Stacked 24 mm high, 2.4 million of these a year form the fixed core of a four-pole, 60 Hz shaded-pole motor that must pull through half speed and run at about 1,450 rpm clockwise, seen from above. On one axis, the stack is pressed into a 79.88 to 79.91 mm housing and surrounds a 40 mm rotor; each pole takes a coil with 51 mm² of section on either side, behind 1.75 mm of insulation, and a closed turn of 2 mm copper wire whose legs stand 4.5 mm apart round the trailing third of its face. Two 3 mm rivets and two M4 positions lie alternately every 90° on a 34.5 mm radius, midway between the poles.

Alternating flux calls for thin, insulated sheet, so this is 0.5 mm electrical steel, M400-50A, phosphated, stamped in a progressive die. Bore and rim are cut in one stroke, because the air gap depends on their running true. The bore is 40.6 mm, a gap of 0.3 mm, and the rim is held to 79.96 to 80.06 mm to stay tight in the housing.

Each pole is 12 mm wide. A 2.1 mm slot from the bore and a notch in the pole's side take the copper turn's two legs. From 19° off the pole's centre toward the leading tip, the gap widens by 1 mm; this damps the third harmonic, which otherwise drags the torque down at half speed. The tips of neighbouring poles stay 9° apart so that the winding needle can pass. Ears on the yoke carry the rivet and screw holes, which keeps them out of the main flux path.

The part in CadQuery (millimetres):

```python
"""Stator lamination."""

from math import cos, radians, sin
import cadquery as cq

M4_CLEAR = 4.5
RIVET_D = 3
LAMINA_T = 0.5
STATOR_D, ROTOR_D, AIR_GAP = 80, 40, 0.3
POLE_W, SHOE_X, SHOE_Y, TIP_R, LEADING_ANGLE, TRAILING_ANGLE = 12, 22.5, 12, 22.7, 48, 33
EASE, EASE_FROM = 1, 19  # the air gap widens from this angle to the leading tip, which damps the third harmonic and lifts the torque at half speed
YOKE_X, YOKE_END, YOKE_EAR_X, STACK_HOLE_R = 35.5, (29, 20), 22.5, 34.5  # an ear in each slot takes a rivet, the earth screw or the press's guide pin
SHADE_WIRE, SHADE_SPAN, SHADE_PLAY = 2, 4.5, 0.05
SHADE_X, SHADE_Y = SHOE_X - SHADE_WIRE / 2 - SHADE_PLAY, (SHADE_SPAN - POLE_W - SHADE_WIRE) / 2 - SHADE_PLAY


def polar(r, angle):
    return r * cos(radians(angle)), r * sin(radians(angle))


def outline(*corners):
    """A flat shape through corners (u, v), or (u, v, radius) where it is rounded."""
    points = [c[:2] for c in corners]
    shape = cq.Sketch().polygon(points + points[:1])
    for u, v, *radius in corners:
        if radius:
            shape = shape.reset().vertices(cq.selectors.NearestToPointSelector((u, v, 0))).fillet(radius[0])
    return shape.reset()


def winding_slot():
    """Corners of the slot between the leading tip of the pole on +x and the shaded tip of the pole on +y."""
    bore, half = ROTOR_D / 2 + AIR_GAP, POLE_W / 2
    notch_x, notch_y = SHADE_X - SHADE_WIRE / 2 - SHADE_PLAY, half + SHADE_WIRE + 2 * SHADE_PLAY
    yoke = [(YOKE_X, half, 0.3), (*YOKE_END, 1), (YOKE_EAR_X, YOKE_END[1], 2)]
    leading = [polar(bore - 2, EASE_FROM), polar(bore + 0.1, EASE_FROM), (*polar(bore + EASE, (EASE_FROM + LEADING_ANGLE) / 2), 15), (*polar(bore + EASE, LEADING_ANGLE), 0.3),
               (*polar(TIP_R + EASE, LEADING_ANGLE), 0.4), (SHOE_X, SHOE_Y, 2), (SHOE_X, half, 0.3)]
    shaded = [polar(bore - 4, TRAILING_ANGLE), (*polar(TIP_R, TRAILING_ANGLE), 0.4), (SHOE_X, SHOE_Y, 1), (SHOE_X, notch_y, 0.3), (notch_x, notch_y, 0.9), (notch_x, half, 0.9)]
    return leading + yoke + [(c[1], c[0], *c[2:]) for c in reversed(shaded + yoke)]


def shading_slot():
    """Corners of the slot that parts the shaded third from the pole on +x; the field sweeps clockwise."""
    y, half = SHADE_Y + SHADE_SPAN / 2, SHADE_WIRE / 2 + SHADE_PLAY
    return [(ROTOR_D / 2 - 2, y - half), (SHOE_X, y - half, 0.9), (SHOE_X, y + half, 0.9), (ROTOR_D / 2 - 2, y + half)]


def stack_holes():
    """Diameters and places of the holes in the yoke's ears."""
    return [(d, polar(STACK_HOLE_R, 45 + 90 * k)) for k, d in enumerate(2 * (M4_CLEAR, RIVET_D + 0.1))]


lamination = cq.Workplane("XY").circle(STATOR_D / 2).circle(ROTOR_D / 2 + AIR_GAP)
for d, place in stack_holes():
    lamination = lamination.moveTo(*place).circle(d / 2)
lamination = lamination.extrude(LAMINA_T)

for corners in (winding_slot(), shading_slot()):
    slot = cq.Workplane("XY").placeSketch(outline(*corners)).extrude(LAMINA_T)
    for k in range(4):
        lamination = lamination.cut(slot.rotate((0, 0, 0), (0, 0, 1), 90 * k))

result = lamination
```
